Fingers and clothing must be kept out of the gears in the left thigh of a walking exoskeleton. The gears run between two plates 32 mm apart; positions are from the hip axis, x to the rear and y up, in mm. A toothed sector of 49.5 mm radius sweeps from 180 to 360 degrees, 19 to 31 mm above the inner plate. Its hub is 50 mm in diameter, and its carrier, of 41 mm radius, sweeps from 189 to 351 degrees, 1 to 19 mm above the inner plate. Below the sector are gears of 16.5 mm radius at (0, -63), 23 at (-8.3, -91.8) and 10 at (-36.6, -104.5). The outer plate covers only x = -34 to 42 near the hip. The guard must pass a 10 mm spacer at (19, -107) and two 14 mm posts, 14 mm high, at (-56, -1) and (54, -11). An M6 stop screw crosses each post 8 mm above the inner plate, at 97 and 82 degrees, with a nut against the post's lower side. At the hinge's rearmost position, a nose of the carrier, up to 19 mm high, comes down to y = 0.4 behind the axis. An M4 screw comes through the inner plate at (-23, -54). Grease, indoor use, two a year.

One wall has to follow a sector, three gears and several obstacles, which suits nylon powder printing: no tools, and every recess is free. The guard is a PA12 case with 2 mm walls, open toward the inner plate.

Its arc has a 53 mm radius and runs from 175 to 365 degrees, so the sector clears it by 1.5 mm. Below, the wall passes round the three gears. A lid closes only what the outer plate leaves open; elsewhere the case stops 31.5 mm high, so that the plates never squeeze it.

A 62 mm opening clears the hip's hub. Slots 15 mm wide pass the posts. Behind the axis the end wall steps back up to 19.5 mm, under the nose, and the sector runs above that step.

The eye's play and the print's error can take 0.3 mm each, and this sets the end walls. At the hub's opening the sector clears them by 0.7 mm; an arc from 176 to 364 degrees would leave only 0.16 mm. The step's outer face lies at y = -1.5, which leaves 1.35 mm to the carrier below it and 1.9 mm to the nose above; 1 mm lower, it would leave the carrier only 0.35 mm.

An eye round the spacer locates the guard, and a 12 mm boss takes an M4 heat-set insert for its single screw.

CAD program (FreeCAD, mm):

```python
"""Gear guard left."""

import FreeCAD as App
import Part
from FreeCAD import Vector
from math import cos, hypot, radians, sin


def polar(r, angle, about=(0, 0)):
    return about[0] + r * cos(radians(angle)), about[1] + r * sin(radians(angle))


STOP_POST = ([(10.04, -6, 0), (14, 0, 14)], [])
PLATE_T, GAP_IN_O, GAP_OUT_O, PLATE_HEAD = 6, -13, 19, ((4, 0), 38)
OUTER_OUTLINE = [(42, 0), (40, -52), (20, -203), (-15, -203), (-16, -186), (-32, -178), (-48, -116), (-48, -95), (-28, -80), (-34, 0)]
SPACER_AT = (19, -107)
GUARD_WALL, GUARD_SCREW, GUARD_R, GUARD_ARC, GUARD_HUB = 2, (-23, -54), 53, (175, 365), 62  # the guard shuts the sector in over its whole swing, with 0.7 to spare at each end
GUARD_OUTLINE = [(-28, -30), (-28, -72), (-51, -91), (-51, -112), (-43, -120), (-2, -120), SPACER_AT, (32, -97), (39, -30)]  # round the spur gears
NOSE_ROOM = (-1.5, 19.5)  # room for the carrier's rear nose: down to this y, and up to this height
STOPS = [((-56, -1), 97, 35, 26), ((54, -11), 82, 80, 68)]  # post, the screw's direction, its length, its head below the post
GAP = GAP_OUT_O - GAP_IN_O
GUARD_H = GAP - 0.5


def prism(edges, height):
    return Part.Face(Part.Wire(edges)).extrude(Vector(0, 0, height))


def top_face(solid):
    return max(solid.Faces, key=lambda f: f.CenterOfMass.z)


def cylinder(spot, d, height):
    return Part.makeCylinder(d / 2, height, Vector(*spot, 0))


def outline(points, height):
    corners = [Vector(x, y, 0) for x, y in points]
    return prism(Part.makePolygon(corners + corners[:1]).Edges, height)


def patch(x0, y0, x1, y1, height):
    return Part.makeBox(x1 - x0, y1 - y0, height, Vector(x0, y0, 0))


def slot(a, b, width, height):
    a, b = Vector(*a, 0), Vector(*b, 0)
    along = (b - a).normalize() * (width / 2)
    across = Vector(-along.y, along.x, 0)
    return prism([
        Part.Arc(a + across, a - along, a - across).toShape(),
        Part.LineSegment(a - across, b - across).toShape(),
        Part.Arc(b - across, b + along, b + across).toShape(),
        Part.LineSegment(b + across, a + across).toShape(),
    ], height)


def blend(solid, spots, r):
    """Rounds the upright edges that stand on the given spots."""
    edges = [e for e in solid.Edges
             if any(all(hypot(v.X - x, v.Y - y) < 1e-4 for v in e.Vertexes) for x, y in spots)]
    return solid.makeFillet(r, edges)


def fan(r, first, last, height):
    start, middle, end = [Vector(*polar(r, a), 0) for a in (first, (first + last) / 2, last)]
    return prism([
        Part.Arc(start, middle, end).toShape(),
        Part.LineSegment(end, Vector(0, 0, 0)).toShape(),
        Part.LineSegment(Vector(0, 0, 0), start).toShape(),
    ], height)


def leaves_head(start, end):
    """Where a side that starts on the rim of the plate's round head comes out of it."""
    start, side = Vector(*start, 0), Vector(*end, 0) - Vector(*start, 0)
    return start - side * (2 * (start - Vector(*PLATE_HEAD[0], 0)).dot(side) / side.dot(side))


def plate_outline(points):
    right = leaves_head(points[0], points[1])
    left = leaves_head(points[-1], points[-2])
    top = Vector(*PLATE_HEAD[0], 0) + Vector(0, PLATE_HEAD[1], 0)
    sides = Part.makePolygon([right] + [Vector(x, y, 0) for x, y in points[1:-1]] + [left])
    plate = prism(sides.Edges + [Part.Arc(left, top, right).toShape()], PLATE_T)
    hollows = [points[4], points[8]]
    plate = blend(plate, hollows + [(left.x, left.y)], 5)
    plate = blend(plate, [p for p in points[1:-1] if p not in hollows], 4)
    return top_face(plate).translated(Vector(0, 0, -PLATE_T))


case_h = GAP + GUARD_WALL
guard = fan(GUARD_R, *GUARD_ARC, case_h).fuse(outline(GUARD_OUTLINE, case_h)).removeSplitter()
inside = top_face(guard).makeOffset2D(-GUARD_WALL)
guard = guard.cut(inside.translated(Vector(0, 0, -case_h)).extrude(Vector(0, 0, GAP)))

# the rear end steps back under the nose
guard = guard.fuse(patch(0, NOSE_ROOM[0] - GUARD_WALL, GUARD_R - GUARD_WALL / 2, NOSE_ROOM[0], NOSE_ROOM[1] - 1)).removeSplitter()
guard = guard.cut(patch(0, NOSE_ROOM[0], GUARD_R, NOSE_ROOM[0] + 10, NOSE_ROOM[1]))

for post, angle, _, _ in STOPS:
    guard = guard.cut(slot(polar(6, angle, post), polar(-8, angle, post), STOP_POST[0][1][0] + 1, STOP_POST[0][1][2] + 0.5))
guard = guard.cut(cylinder((0, 0), GUARD_HUB, GAP))

for spot, outer, inner in ((SPACER_AT, 14.5, 10.6), (GUARD_SCREW, 12, 5)):  # an eye round the plate spacer, and a boss for an M4 heat-set insert
    guard = guard.fuse(cylinder(spot, outer, GUARD_H)).removeSplitter()
    guard = guard.cut(cylinder(spot, inner, GUARD_H))

# its lid closes what the outer plate leaves open
plate = plate_outline(OUTER_OUTLINE).makeOffset2D(0.4)
guard = guard.cut(plate.translated(Vector(0, 0, GUARD_H)).extrude(Vector(0, 0, PLATE_T)))

result = guard.removeSplitter()
Part.show(result)
```
